In a robot mower, this part turns the owner's twist of a knob into cutting height. Its datum is the upright axis of the cutting unit and the flat seat on which it turns, round a fixed collar of 55 mm radius and 6 mm height; the seat ends 57 mm from the axis. A 36-tooth pinion of module 2, between 7 and 15 mm above the seat, stands 108 mm from the axis and turns 320 degrees, clockwise from above to raise the cutting unit; a sprung ball at the knob holds it at every 5 mm of height. The cutting unit slides on its own guides and rests on two opposite lugs, square to the line from axis to pinion, with rounded undersides of 2 mm radius, which reach from 51.5 to 59.5 mm off the axis. They must travel 40 mm, from 19 to 59 mm above the seat. The load is 17 N in all. A cover lies 15.4 mm above the seat, with a hole of 60.5 mm radius. It is dry inside, with some dust and no grease after assembly; 20,000 a year.

With 108 mm between axes, a module 2 pinion of 36 teeth asks for 72 teeth here, so 320 degrees at the pinion become 160 at the ring. Two lugs allow two ramps of half a turn each, and 40 mm over 160 degrees is 0.25 mm a degree. On a radius of 57 mm that is a slope of 14 degrees. Lifting 17 N then takes 17 x 14.3 = 240 N mm, or 120 N mm at the pinion before friction.

Teeth and ramps both slide dry, so I mould the ring in acetal. The ramp wall tapers from 3.7 mm at its foot to 2.7 mm at its top and runs on about 10 degrees past each end of the travel, so a lug never reaches an edge.

The gear is 8 mm tall but hollow underneath: a 3 mm web carries a toothed rim 2.4 mm thick below its roots. A solid gear would shrink unevenly and go out of round. Backlash of 0.35 mm allows for the loose fit on the collar.

CAD program (build123d, mm):

```python
"""Cam ring. A gear under two ramps, each half a turn long, on which the cutting unit's lugs ride.
The origin lies on the axis, 122 below the seat, with the pinion toward -X; drawn as it stands with the lugs 34 above the seat."""

import math
from build123d import *

def polar(r, angle, x=0.0, y=0.0):
    return x + r * math.cos(math.radians(angle)), y + r * math.sin(math.radians(angle))


SMALL_COVE = 1.2
CUT = 35
CUT_RANGE = (20, 60)
WELL_TOP = 122
RAMP_R = 55.3
RAMP_WALL = 3.6
RAMP_Z = 156
RAMP_RISE = 0.25
MODULE = 2
RING_TEETH = 72
GEAR_LOW = 129
GEAR_TOP = 137
BACKLASH = 0.35
RING_RANGE = [(h - CUT) / RAMP_RISE for h in CUT_RANGE]


def turned(profile, x=0.0, y=0.0):
    """The body of revolution of (r, z) points about an upright axis; a third number is that corner's radius."""
    face = Face(Wire.make_polygon([(x + r, y, z) for r, z, *_ in profile]))
    for r, z, radius in (point for point in profile if len(point) > 2):
        face = face.fillet_2d(radius, face.vertices().sort_by_distance((x + r, y, z))[:1])
    return Solid.revolve(face, 360, Axis((x, y, 0), (0, 0, 1)))


def inside_corners(body, longer=0.0, where=lambda point: True):
    """The edges, longer than so much and with their middle in such a place, at which two faces of a body meet in a notch."""
    def notch(edge, faces):
        at = edge @ 0.5
        m, n = (face.normal_at(at) for face in (faces[0], faces[-1]))
        return m.get_angle(n) > 25 and body.is_inside(at + (m - n) * 0.05)
    sides = {}
    for face in body.faces():
        for edge in face.edges():
            sides.setdefault(edge, []).append(face)
    return ShapeList(edge for edge, faces in sides.items() if edge.length > longer and where(edge @ 0.5) and notch(edge, faces))


def spur_gear(teeth, phase):
    """Involute teeth of 20 degrees from GEAR_LOW to GEAR_TOP; each flank is one arc through three points of the involute."""
    pitch, pressure = MODULE * teeth / 2, math.radians(20)
    base, involute = pitch * math.cos(pressure), lambda a: math.tan(a) - a
    half = lambda r: math.degrees((math.pi * MODULE / 2 - BACKLASH / 2) / (2 * pitch) + involute(pressure) - involute(math.acos(min(base / r, 1))))
    radii, edges = (pitch - 1.25 * MODULE, pitch, pitch + MODULE), []
    for k in range(teeth):
        a = phase + 360 * k / teeth
        rising, falling = [polar(r, a - half(r)) for r in radii], [polar(r, a + half(r)) for r in radii[::-1]]
        edges += [Edge.make_three_point_arc(*rising), Edge.make_line(rising[2], falling[0]), Edge.make_three_point_arc(*falling), Edge.make_line(falling[2], polar(radii[0], a + 360 / teeth - half(radii[0])))]
    return Solid.extrude(Face(Wire(edges)).moved(Pos(0, 0, GEAR_LOW)), (0, 0, GEAR_TOP - GEAR_LOW))


root, outer, peak = MODULE * (RING_TEETH / 2 - 1.25), RAMP_R + RAMP_WALL, RAMP_Z + RAMP_RISE * (RING_RANGE[1] + 10) + 1
foot = 90 - RING_RANGE[0] + 10

def over_ramp(turn):
    low, span = RAMP_Z - RAMP_RISE * (foot - 90), 183
    path = Edge.make_helix(360 * RAMP_RISE, span * RAMP_RISE, RAMP_R, lefthand=True)
    room = Solid.sweep(Face(Wire.make_polygon([(48, 0, 0), (66, 0, 0), (66, 0, 60), (48, 0, 60)])), Wire(path), is_frenet=True)
    return room.rotate(Axis.Z, turn + foot).translate((0, 0, low))
with BuildPart() as ring:
    add(turned([(RAMP_R + 0.5, WELL_TOP), (outer, WELL_TOP), (outer + 0.2, GEAR_TOP - 1), (outer - 0.25, peak), (RAMP_R + 0.65, peak), (RAMP_R + 0.1, GEAR_TOP - 1), (RAMP_R + 0.24, WELL_TOP + 0.4)]))
    for turn in (0, 180):
        add(over_ramp(turn), mode=Mode.SUBTRACT)
    add(spur_gear(RING_TEETH, 0) - turned([(0, GEAR_LOW - 1), (root - 2.4, GEAR_LOW - 1), (root - 2.5, GEAR_TOP - 3), (RAMP_R + 2, GEAR_TOP - 3), (RAMP_R + 2, GEAR_TOP + 1), (0, GEAR_TOP + 1)]))
    fillet(inside_corners(ring.part, longer=RAMP_R), SMALL_COVE)

result = ring.part
```
